In an RJ45 port, eight of these at 1.02 mm pitch each press on one blade of the plug with about 1 N and carry its signal; a card has 32, so 3.2 million are needed a year. With x measured back from the board's front edge and z up from its underside, the plug enters from the front with its underside at about z = 2.7, above a well that is open from x = -3.5 and z = 0.53; the free tip must rest under a stop at z = 4.4, in a slot 0.55 mm wide between x = 3.6 and 6.1. A plastic block grips the contact from x = 6.1 to 8.5, and behind it a spring clip takes a tail 0.7 mm wide and 0.35 mm thick, whose lower face is at z = 1.3, as far as x = 11.

There is little length behind the plug, so the spring is folded. From the block a 7 mm leg dips 6 degrees and runs forward under the plug, turns back in a hairpin, and rises as a 5 mm ramp at 20 degrees to the stop.

Phosphor bronze in spring temper, 0.35 mm thick to suit the clip, is blanked and bent on a multi-slide. The inside radius of 0.7 mm is two thicknesses, so the bends don't crack. Nickel covers the whole contact, and gold only the ramp, where the blade rubs.

The hairpin is 0.7 mm wide because it bends most. The ramp narrows to 0.45 mm for its slot. Before fitting, the knee is bent 9 degrees further, which preloads the tip against its stop and sets all eight at one height. I estimate 1.2 N on the blade at about 500 MPa, to be tested.

CAD program (FreeCAD, mm):

```python
"""Contact. A hairpin under the port's floor, and a ramp whose tip presses up against its stop; a latched plug meets it at 18 degrees with 1.2 N."""

import math

import FreeCAD as App
import Part
from FreeCAD import Vector

FACE = -5
PORT_H = 6.8
CATCH_X = FACE + 2.4
WALL_X = CATCH_X + 8.7
CONTACT_W = 0.45
CONTACT_T = 0.35
CONTACT_R = 0.7
CONTACT_Z, CONTACT_TAIL, CONTACT_LEAD = 1.3, 2.5, 1
CONTACT_LEG, CONTACT_ARM, CONTACT_RAMP, CONTACT_DIP, CONTACT_KNEE = 7, 1.6, 5, 6, 20
HAIRPIN_W, TAPER_X, TAPER_L = 0.7, -1.6, 1  # the contact is wider where it bends most
LEG = CONTACT_Z, CONTACT_Z + CONTACT_T
INSERT_L = 2.4
MODULE_X = WALL_X + INSERT_L

r, z = CONTACT_R + CONTACT_T / 2, CONTACT_Z + CONTACT_T / 2

# centreline points (x, z, heading): each bend adds its middle and end, each run its end
run = [(MODULE_X + CONTACT_TAIL, z, math.pi), (WALL_X - CONTACT_LEAD, z, math.pi)]
for turn, length in ((CONTACT_DIP, CONTACT_LEG), (-180 - CONTACT_DIP, CONTACT_ARM), (CONTACT_KNEE, CONTACT_RAMP)):
    px, pz, heading = run[-1]
    bend = math.copysign(r, turn)
    cx, cz = px - bend * math.sin(heading), pz + bend * math.cos(heading)
    for a in (heading + math.radians(turn) / 2, heading + math.radians(turn)):
        run.append((cx + bend * math.sin(a), cz - bend * math.cos(a), a))
    px, pz, heading = run[-1]
    run.append((px + length * math.cos(heading), pz + length * math.sin(heading), heading))

left, right = [], []
for side, d in ((left, CONTACT_T / 2), (right, -CONTACT_T / 2)):
    for px, pz, a in run:
        side.append(Vector(px - d * math.sin(a), -HAIRPIN_W / 2, pz + d * math.cos(a)))
right.reverse()

outline = []
for side, other in ((left, right), (right, left)):
    outline.append(Part.LineSegment(side[0], side[1]).toShape())
    for i in (1, 4, 7):
        outline.append(Part.Arc(side[i], side[i + 1], side[i + 2]).toShape())
        outline.append(Part.LineSegment(side[i + 2], side[i + 3]).toShape())
    outline.append(Part.LineSegment(side[-1], other[0]).toShape())
contact = Part.Face(Part.Wire(outline)).extrude(Vector(0, HAIRPIN_W, 0))

# the ramp is narrowed for the plug's slots
taper_z = LEG[1] + CONTACT_T
taper = Part.Face(Part.makePolygon([
    Vector(TAPER_X, HAIRPIN_W / 2, taper_z),
    Vector(TAPER_X + TAPER_L, CONTACT_W / 2, taper_z),
    Vector(WALL_X, CONTACT_W / 2, taper_z),
    Vector(WALL_X, HAIRPIN_W / 2, taper_z),
    Vector(TAPER_X, HAIRPIN_W / 2, taper_z),
])).extrude(Vector(0, 0, PORT_H))

result = contact.cut(taper).cut(taper.mirror(Vector(0, 0, 0), Vector(0, 1, 0)))
Part.show(result)
```
